- The driven left wheel of a small floor toy, inside its heel.
- Datum: the wheel's inner side, 0.25 mm off the gearbox plate; z outward along the axle.
- Axle: 3 mm steel to z = 3.85, then a knurled 2.5 mm tip to 7.15.
- Tyre: soft ring, 5 mm wide, 13.7 mm inside before stretching, 17 mm outside. Six grooves inside, 1.2 mm wide, lie on three parallel lines 3.6 mm apart and reach out to 7.5 mm radius.
- Room: the sole's window runs from z = −0.7 to 8.4.
- Torque: up to 40 mN m, both directions.
- Floor load: up to about 40 N when a child leans on the toy.
- 200,000 a year.

The tyre must neither creep round nor walk off, and the axle must turn the wheel without a screw. I mould the wheel in nylon, tough enough to be pressed on a knurl.

- The seat is 14 mm across, so it stretches the tyre by 0.3 mm. Six keys 0.5 mm high take the torque: 40 mN m at about 7 mm is 6 N.
- A flange of 7.7 mm radius holds the tyre inside and a 0.25 mm bead outside. The bead is low enough to slip the tyre over.
- The keys lie parallel, so the two slides that form the seat can draw off them.
- The wheel is dished from outside to a 1.4 mm web and a 1.3 mm rim, to keep the walls even.
- The stepped bore stops on the axle's shoulder, and a small collar faces the gearbox.

The part in OpenSCAD (millimetres):

```openscad
// Drive wheel.

$fn = 96;

THIN = 1.4;  // the wheel's web
PRESS = 0.06;  // interference on the blank of a knurled pin or shaft; the knurl's crests add 0.15
LEAD_IN = 0.3;  // chamfer at the mouth of a bore
BOX_IN = 12.6;
BOX_T = 1.5;
BOX_OUT = BOX_IN + BOX_T;
HUB_X = BOX_OUT + 0.25;
SHAFT_D = 3;
SHAFT_STEP = 18.2;
TIP_D = 2.5;
WHEEL_R = 8.5;
WHEEL_W = 7.7;
TYRE_T = 1.5;
TYRE_W = 5;
// six keys on the rim lie in grooves of the tyre
TYRE_KEY_W = 1.2;
TYRE_KEY_H = 0.5;
TYRE_KEY_PITCH = 3.6;
// the tyre lies between flange and bead
WHEEL_FLANGE = [0.3, 2];
WHEEL_FLANGE_R = 7.7;
WHEEL_BEAD = 0.25;
RATCHET_R = 5.9;
eps = 0.01;

module bore(low, high, radius) {
    translate([0, 0, low]) cylinder(h = high - low, r = radius);
}

// The chamfer at the mouth of a hole that runs up from z = 0.
module lead_in(radius, deep = LEAD_IN) {
    translate([0, 0, -eps])
        cylinder(h = deep + 0.05 + eps, r1 = radius + deep + eps, r2 = radius - 0.05);
}

// The bore of a wheel whose inner face is at z = 0: it grips a shaft's end and its knurled tip, and stops on their step.
module tip_bore(end) {
    step = SHAFT_STEP - HUB_X;
    bore(-eps, step, (SHAFT_D - PRESS) / 2);
    bore(step - eps, end + eps, (TIP_D - PRESS) / 2);
    lead_in((SHAFT_D - PRESS) / 2);
}

// A ring recess that thins a wheel to a web, from its face; deep is negative downward.
module dish(radius, hub, face, deep) {
    rotate_extrude()
        polygon([
            [hub, face + eps], [radius, face + eps], [radius, face],
            [radius - 0.1, face + deep], [hub + 0.1, face + deep], [hub, face]
        ]);
}

// Three bars across the rim, whose ends stand out of the tyre's seat; they lie along X, the way that the mould's slides draw.
module tyre_keys(low, high) {
    translate([0, 0, low])
        linear_extrude(high - low)
            intersection() {
                for (k = [-1:1])
                    translate([0, k * TYRE_KEY_PITCH])
                        square([2 * WHEEL_R, TYRE_KEY_W], center = true);
                circle(WHEEL_R - TYRE_T + TYRE_KEY_H);
            }
}

// The thrust collar, the flange, and the tyre's seat with its keys and bead.
module wheel_rim() {
    seat = WHEEL_R - TYRE_T;
    low = WHEEL_FLANGE[0];
    high = WHEEL_FLANGE[1];
    rotate_extrude()
        polygon([
            [0, 0], [2.9, 0], [3, low],
            [WHEEL_FLANGE_R, low], [WHEEL_FLANGE_R, high],
            [seat, high], [seat, high + TYRE_W],
            [seat + WHEEL_BEAD, high + TYRE_W + 0.2],
            [seat + WHEEL_BEAD, WHEEL_W - 0.3],
            [seat - 0.1, WHEEL_W], [0, WHEEL_W]
        ]);
    tyre_keys(high - eps, high + TYRE_W - 0.3);
}

difference() {
    wheel_rim();
    dish(RATCHET_R - 0.2, 2.8, WHEEL_W, WHEEL_FLANGE[0] + THIN - WHEEL_W);
    tip_bore(WHEEL_W);
}
```
